Friction between a moving plate and two spring-loaded pads damps the rear end of a small race car. Each pad needs a facing, which this part provides.

- The pad is a plastic disc of 20 mm diameter. It slides on a fixed 4 mm stem.
- The plate is phenolic laminate, with a 12 mm hole round the stem. It shifts up to 3.5 mm in any direction and tilts up to 5 degrees. The facing must cover the hole's edge at all times.
- A spring presses the pad with about 6 N.
- Friction should be smooth, without sticking at the start of a movement, and must not score the plate.
- It works dry, indoors, in some dust.
- Two facings a year, easily replaced.

Smooth friction at only 6 N, on a plate that also tilts, needs a soft face. Felt gives way to the tilt, where a hard disc would touch on one edge, and it doesn't score laminate.

The ring is 20 mm across, as large as the pad supports. When the plate has shifted 3.5 mm, the far edge of its hole is 6 + 3.5 = 9.5 mm from the stem's axis. The felt still covers it by at least 0.4 mm, allowing for its play on the stem.

With the plate centred, the contact area is 201 mm², so the pressure is about 0.03 MPa and wear should be slow.

It is 3 mm thick. A tilt of 5 degrees moves the plate's surface 1.7 mm across the ring's diameter, and felt of that depth can take it up. The 4.2 mm bore clears the stem. Both rings are laser-cut from sheet, which needs no die.

The part in CadQuery (millimetres):

```python
"""Damper felt."""

import cadquery as cq

PAD_D = 20
FELT_T = 3
STEM_D = 4

PAD_BORE = STEM_D + 0.2

result = cq.Workplane("XY").circle(PAD_D / 2).circle(PAD_BORE / 2).extrude(FELT_T)
```
